This part roofs a toy quadcopter's arms and cradles its battery. Datum: floor z 0, rotors' centre, nose -y. It sits on the lower shell at z 17.5, with 8.4-wide diagonal arms; sockets 3.1 across, floor z 15.3, take 1.4 screws at radius 28. The guards' caps cover each arm from radius 33. The 7.8 g cell, 20.5 x 27 x 8.3, lies lengthwise at y -0.7, z 18.4, goes in from above, tilted and nose first, and must survive 1 m drops. Ahead of the cell, the camera's board and socket reach aft to y -17.5. The camera's plug below, 2.6 deep at y 0.2, top z 14.9, goes in from above. A hatch closes y -5 to 18 above z 23; its legs hook at z 17.5, x ±13.5, y 5. Clips from nose and tail hook at y -8.1, z 28.8 and at y 13.1, x ±12.9, z 20.7. Rings 0.95 thick slide over its ends to y -9 and 18. 200,000 a year.

The frame must hold the cell in a fall, yet leave the bay open so that a plug can go in beneath it. Injection moulded ABS with 0.9 walls gives one light piece that also carries the catches. The mould parts at z 17.5 and pulls straight. The hatch hooks under edges at that seam, so they need no slide.

The cell rests on a ledge at each side and a bar 3.3 wide at the rear, with 0.3 play round it. A beam 0.9 thick and 3.4 high joins the two ledges across the bay; without it they would be bare cantilevers 0.9 thick. Its middle bows 0.4 aft to pass the plug. Ribs beside the cell guide it and the hatch's legs.

Screw bosses 3 across, with 1.1 pilot holes, reach down into the lower shell's sockets and locate the halves. Under the rings the front end steps in 1.05, and the rear end 0.75 at the sides and 0.65 on top, as the rear ring stands proud of the frame. Both leave 0.1 play.

The model, in build123d:

```python
"""Upper frame."""

import functools
import math
from build123d import *

SEAM = 17.5  # height of the seam between the shells, and of the camera's axis
WALL = 0.9
COVER_WALL = 0.95  # lower shell, bands and tail cap
GAP = 0.1  # play between mouldings
DRAFT = 0.6
SEAM_DRAFT = 1.5
NOSE_BARB = 0.65
MOTOR_PITCH = 56
MOTOR_XY = MOTOR_PITCH / 2
ARM_ANGLE = 45
ARM_REACH = math.hypot(MOTOR_XY, MOTOR_XY)
NOSE_Y = -21.5
FRONT_Y = -9
REAR_Y = 18
FRONT_ROWS = [(NOSE_Y, 14.2, 13.1, 12.8, 2.3), (FRONT_Y, 14.7, 14.6, 14.2, 2.5)]
MIDDLE_ROWS = [FRONT_ROWS[-1], (5, 15.3, 15.2, 14.7, 2.8), (REAR_Y, 15.6, 15.5, 14.8, 3.1)]
REAR_ROWS = [(REAR_Y, 15.9, 15.9, 15.1, 3.1), (22.2, 15.8, 15.7, 15, 3.1)]
SEAT = COVER_WALL + GAP  # how far the shells step in under the bands
SEAT_FRONT_Y, SEAT_REAR_Y = -22.3, 20.9
SEAT_CUT_W, SEAT_CUT_Y = 23, (-10.4, 19.6)  # both seats are cut back above and below
LEG_W = 3.6
NOSE_CATCH_Y = FRONT_Y + WALL
TAIL_LEG_X = 12.8
ARM_HALF, ARM_UP, ARM_DOWN = 4.2, 3.5, 4.3
ARM_FULL_UP, ARM_FULL_DOWN = 2.1, 4
STUB = 6.5  # the motor cap covers the arm so far from the motor's axis
PILOT_D = 1.1
BOSS_D = 3
ARM_SCREW_R = 28
RECESS_DEPTH = 1.2
ARM_SCREW_Z = SEAM - ARM_DOWN + RECESS_DEPTH
CELL_W = 20.5
CELL_L = 27
CELL_Y, CELL_Z, CELL_PLAY = -0.7, SEAM + WALL, 0.3
CELL_FRONT, CELL_REAR = CELL_Y - CELL_L / 2 - CELL_PLAY, CELL_Y + CELL_L / 2 + CELL_PLAY
BAY_FRONT, BAY_REAR, BAY_HALF = -2.9, REAR_Y - WALL, (13.5, 14.1)
LEDGE_X, BAR_W, STOP_X, REAR_STOP_W, STOP_Z = 6.5, 3.2, 7.5, 5, 21
BEAM_Y, BEAM_BOW, BEAM_LOW, BEAM_HALF = 1.85, 0.4, 15, 13  # a beam across the bay carries both ledges
HATCH_Y = -5
HATCH_Z = 23
TAB_W = 9
TAB_Y = -3.3
LATCH_Y = 5
LATCH_W = 5
LATCH_X = 13.35
LATCH_PLAY = 0.2
BOTTOM = (Align.CENTER, Align.CENTER, Align.MIN)


def tan(degrees):
    return math.tan(math.radians(degrees))


def arch(half, rise, full):
    """Half a rounded-square outline, from +x to -x. It leans in from its ends by the seam's draft."""
    lean, steps = tan(SEAM_DRAFT) * abs(rise), 12
    points = []
    for k in range(steps + 1):
        c, s = math.cos(math.pi * k / steps), math.sin(math.pi * k / steps)
        r = (abs(c) ** full + abs(s) ** full) ** (-1 / full)
        points.append(Vector((half - lean * r * s) * r * c, rise * r * s))
    speed = math.pi / steps
    ends = [Vector(-lean, rise) * speed, Vector(-lean, -rise) * speed]
    return Edge.make_spline(points, ends, parameters=list(range(steps + 1)), scale=False)


def section(half, up, down, full, side=0, past=0):
    """A cross section: whole, or its upper (1) or lower (-1) half, which may run on past the seam."""
    full_up, full_down = full if isinstance(full, tuple) else (full, full)
    upper, lower = arch(half, up, full_up), arch(half, -down, full_down)
    if not side:
        return Face(Wire([upper, lower]))
    corners = [(-half, 0), (-half, -side * past), (half, -side * past), (half, 0)] if past else [(-half, 0), (half, 0)]
    return Face(Wire([upper if side > 0 else lower, *(Edge.make_line(a, b) for a, b in zip(corners, corners[1:]))]))


def row_at(rows, y):
    """The fuselage's row at y, between or beyond the given ones."""
    a, b = next(((a, b) for a, b in zip(rows, rows[1:]) if y <= b[0]), rows[-2:])
    return tuple(p + (q - p) * (y - a[0]) / (b[0] - a[0]) for p, q in zip(a, b))


def stretch(rows, y0, y1):
    """The same skin from y0 to y1."""
    return [row_at(rows, y0), *(r for r in rows[1:-1] if y0 < r[0] < y1), row_at(rows, y1)]


def crown(rows, y, side=1, x=0, inset=0):
    """Height of the skin above (1) or below (-1) the point x, y."""
    _, half, up, down, full = row_at(rows, y)
    return SEAM + side * ((up if side > 0 else down) - inset) * (1 - abs(x / (half - inset)) ** full) ** (1 / full)


def across(y, lean=0):
    """The plane across the fuselage at y, with its origin on the seam."""
    return Plane(origin=(0, y, SEAM), x_dir=(1, 0, 0), z_dir=(0, -1, tan(lean)))


def hull(rows, inset=0, side=0, past=0):
    """The fuselage's skin through rows as a solid. The ends of a half lean in, for draft."""
    leans = [side * DRAFT, *[0] * (len(rows) - 2), -side * DRAFT]
    faces = [across(y, lean) * section(half - inset, up - inset, down - inset, full, side, past) for (y, half, up, down, full), lean in zip(rows, leans)]
    return Solid.make_loft([f.outer_wire() for f in faces])


def arm_section(r, inset=0, side=0, past=0):
    """The arm's section r from the centre, for an arm along +x."""
    place = Plane(origin=(r, 0, SEAM), x_dir=(0, 1, 0), z_dir=(1, 0, 0))
    return place * section(ARM_HALF - inset, ARM_UP - inset, ARM_DOWN - inset, (ARM_FULL_UP, ARM_FULL_DOWN), side, past)


def arm(r0, r1, inset=0, side=0, past=0):
    """An arm along +x from r0 to r1."""
    return Solid.extrude(arm_section(r0, inset, side, past), (r1 - r0, 0, 0))


def on_arms(r=0, z=0):
    """One place on each arm, r from the centre, with x pointing outward."""
    return [Rot(0, 0, ARM_ANGLE + 90 * k) * Pos(r, 0, z) for k in range(4)]


def prism(corners, z0, z1, taper=DRAFT, radius=0):
    """An outline in plan, drawn from z0 to z1 and narrowing on the way."""
    with BuildPart() as block:
        for z in (z0, z1):
            with BuildSketch(Plane.XY.offset(z)) as plan:
                Polygon(*corners, align=None)
                shrink = abs(z - z0) * tan(taper)
                if shrink:
                    offset(amount=-shrink, kind=Kind.INTERSECTION)
                if radius:
                    fillet(plan.vertices(), radius - shrink)
        loft(ruled=True)
    return block.part


def oblong(x0, x1, y0, y1):
    return [(x0, y0), (x1, y0), (x1, y1), (x0, y1)]


def fin(corners, plane, thickness):
    """An outline on a plane, given a thickness to both sides."""
    with BuildPart() as blade:
        with BuildSketch(plane):
            Polygon(*corners, align=None)
        extrude(amount=thickness / 2, both=True)
    return blade.part


def turned(corners):
    """A body of revolution about z from its (r, z) corners."""
    with BuildPart() as body:
        with BuildSketch(Plane.XZ):
            Polygon(*corners, align=None)
        revolve()
    return body.part


def post(d, z0, z1):
    """A round post or pin that is d across at z1 and widens toward z0 by the draft."""
    return turned([(0, z0), (d / 2 + abs(z1 - z0) * tan(DRAFT), z0), (d / 2, z1), (0, z1)])


def arm_notch(clearance, side=0):
    """What the front band leaves free behind the crest of the left arm, so that it can slide on."""
    low = SEAM - ARM_DOWN - clearance if side <= 0 else SEAM
    high = SEAM + ARM_UP + clearance if side >= 0 else SEAM
    with BuildPart() as notch:
        with BuildSketch(Plane.XY.offset(low)):
            Polygon((12.5, -12.5), (16, -16), (16, FRONT_Y + 0.5), (12.5, FRONT_Y + 0.5), align=None)
        extrude(amount=high - low)
    return notch.part


@functools.cache
def shell_skin(side):
    """The outside of the upper (1) or lower (-1) shell: middle, the two band seats and four arms."""
    arm_end = ARM_REACH - STUB - GAP if side > 0 else ARM_REACH
    with BuildPart() as skin:
        add(hull(MIDDLE_ROWS, 0, side))
        add(hull(stretch(FRONT_ROWS, SEAT_FRONT_Y, FRONT_Y + 0.5), SEAT, side))
        add(hull(stretch(REAR_ROWS, REAR_Y - 0.5, SEAT_REAR_Y), SEAT, side))
        cheek = hull(stretch(FRONT_ROWS, -17, FRONT_Y + 0.3), GAP, side) & arm_notch(-GAP, side)
        add([cheek, cheek.mirror(Plane.YZ)])
        with Locations(on_arms()):
            add(arm(10, arm_end, 0, side))
    return skin.part


@functools.cache
def shell_room(side, wall=WALL):
    """The hollow of that shell. It runs past the seam and out of both ends."""
    middle_end = REAR_Y - wall if side < 0 else BAY_FRONT
    arm_end = ARM_REACH - STUB + 1 if side > 0 else ARM_REACH - 3
    with BuildPart() as room:
        add(hull(stretch(MIDDLE_ROWS, FRONT_Y + wall, middle_end), wall, side, 1))
        add(hull(stretch(FRONT_ROWS, SEAT_FRONT_Y - 1, FRONT_Y + 1.5), SEAT + wall, side, 1))
        add(hull(stretch(REAR_ROWS, REAR_Y - 1.5, SEAT_REAR_Y + 1), SEAT + wall, side, 1))
        with Locations(on_arms()):
            add(arm(10, arm_end, wall, side, 1))
    return room.part


def leg_z(side):
    """Height of the back of the nose's upper (1) or lower (-1) leg: its barb just passes through the band."""
    return crown(FRONT_ROWS, NOSE_Y, side, inset=COVER_WALL) - side * (NOSE_BARB + 2 * GAP + 0.05)


def nose_ridge(side):
    """The ridge inside a shell behind which the nose hooks."""
    half = LEG_W / 2 + 0.3
    return prism(oblong(-half, half, NOSE_CATCH_Y - WALL - 0.2, NOSE_CATCH_Y), leg_z(side) + side * 3, leg_z(side) + side * GAP)


def seat_cuts(side):
    """Lighten both seats above (1) or below (-1)."""
    spans = (SEAT_FRONT_Y - 3, SEAT_CUT_Y[0]), (SEAT_CUT_Y[1], SEAT_REAR_Y + 3)
    return [prism(oblong(-SEAT_CUT_W / 2, SEAT_CUT_W / 2, *span), SEAM, SEAM + side * 16, -DRAFT, 1.5) for span in spans]


def hatch_plan(inset=0, tab_play=0):
    """The hatch's outline from above, with the notch for the frame's tab."""
    front, tab, half, rear = HATCH_Y + inset, TAB_Y + inset, TAB_W / 2 + tab_play, REAR_Y - inset
    return [(-18, front), (-half, front), (-half, tab), (half, tab), (half, front), (18, front), (18, rear), (-18, rear)]


def hatch_opening():
    return prism(hatch_plan(), HATCH_Z, 35, -DRAFT)


def bay_fittings():
    """What stands in the left half of the bay: the cell's ledge, bar and rear stop, two ribs that guide cell and latch, and the catches for hatch and tail cap."""
    wall, side = BAY_HALF[1] + 0.5, CELL_W / 2 + CELL_PLAY
    fore, aft = (LATCH_Y + way * (LATCH_W / 2 + LATCH_PLAY) for way in (-1, 1))
    bead = [(wall, SEAM), (LATCH_X + GAP, SEAM), (LATCH_X + GAP + 0.02, SEAM + WALL), (wall, SEAM + WALL + 2)]
    with BuildPart() as fittings:
        add(prism(oblong(LEDGE_X, wall, BAY_FRONT - 1, fore - WALL), SEAM, CELL_Z, 0))
        add(prism(oblong(-1, wall, CELL_REAR - BAR_W, CELL_REAR + GAP), SEAM, CELL_Z, 0))
        add(prism(oblong(-1, REAR_STOP_W / 2, CELL_REAR, CELL_REAR + 1), SEAM, STOP_Z))
        for y0, y1 in ((fore - 1, fore), (aft, aft + 1)):
            rib = prism(oblong(side, wall, y0, y1), SEAM, HATCH_Z)
            add(rib.chamfer(0.8, None, [rib.edges().group_by(Axis.Z)[-1].sort_by(Axis.X)[0]]))
        add(fin(bead, Plane.XZ.offset(-LATCH_Y), aft - fore + 0.4))
        add(prism(oblong(TAIL_LEG_X + GAP - 0.03, wall, CELL_REAR, CELL_REAR + 1), SEAM, HATCH_Z))
    return fittings.part


@functools.cache
def battery_bay():
    """The hollow for the cell. It is open below, to the nose and to the tail."""
    front, rear = BAY_HALF
    left = [(front, TAB_Y + GAP), (rear, BAY_REAR + GAP)]
    with BuildPart() as bay:
        add(prism(left + [(-x, y) for x, y in left[::-1]], SEAM, HATCH_Z, -DRAFT))
        add([bay_fittings(), bay_fittings().mirror(Plane.YZ)], mode=Mode.SUBTRACT)
    return bay.part


def cell_beam():
    """Joins the two ledges, and carries the cell in a hard landing. Its middle bows aft round the camera's plug, and its ends rise to the seam."""
    middle = [(LEDGE_X / 2, BEAM_Y + BEAM_BOW), (LEDGE_X, BEAM_Y), (BEAM_HALF, BEAM_Y)]
    line = [(-x, y) for x, y in middle[::-1]] + middle
    plan = [(x, y - WALL / 2) for x, y in line] + [(x, y + WALL / 2) for x, y in line[::-1]]
    end = [(LEDGE_X, BEAM_LOW), (BEAM_HALF, SEAM), (BEAM_HALF, CELL_Z)]
    with BuildPart() as beam:
        add([prism(plan, SEAM, CELL_Z, 0), prism(plan, SEAM, BEAM_LOW)])
        add(fin(end + [(-x, z) for x, z in end[::-1]], Plane.XZ, 2 * REAR_Y), mode=Mode.INTERSECT)
    return beam.part


def front_stop(side):
    """A rib under the left (1) or right (-1) seat. Its lower part reaches inward, and keeps the cell off the camera."""
    return prism(oblong(*sorted((side * STOP_X, side * BAY_HALF[0])), CELL_FRONT - WALL - 0.15, CELL_FRONT + 0.1), 28, SEAM - 1)


@functools.cache
def make_upper_frame():
    boss_end, half = ARM_SCREW_Z + WALL, BAY_HALF[1] + WALL
    with BuildPart() as room:
        add(shell_room(1))
        add([prism(oblong(-half, half, BAY_FRONT, BAY_REAR), HATCH_Z + 0.5, SEAM - 2), nose_ridge(1), front_stop(1), front_stop(-1)], mode=Mode.SUBTRACT)
        with Locations(on_arms(ARM_SCREW_R)):
            add(post(BOSS_D, SEAM + ARM_UP, SEAM - 2), mode=Mode.SUBTRACT)
    with BuildPart() as frame:
        add(shell_skin(1))
        add(room.part, mode=Mode.SUBTRACT)
        add([hatch_opening(), battery_bay(), *seat_cuts(1)], mode=Mode.SUBTRACT)
        add([front_stop(side) & prism(oblong(-SEAT_CUT_W / 2 - 0.5, SEAT_CUT_W / 2 + 0.5, NOSE_Y, 0), SEAM, STOP_Z, 0) for side in (-1, 1)])
        add(cell_beam())
        with Locations(on_arms(ARM_SCREW_R)):  # screw bosses
            add(turned([(0, boss_end), (BOSS_D / 2 - 0.25, boss_end), (BOSS_D / 2 - 0.02, boss_end + 0.3), (BOSS_D / 2, SEAM), (0, SEAM)]))
        with Locations(on_arms(ARM_SCREW_R, boss_end)):
            Cylinder(PILOT_D / 2, SEAM + ARM_UP - WALL - 0.1 - boss_end, align=BOTTOM, mode=Mode.SUBTRACT)
    return frame.part


result = make_upper_frame()
```
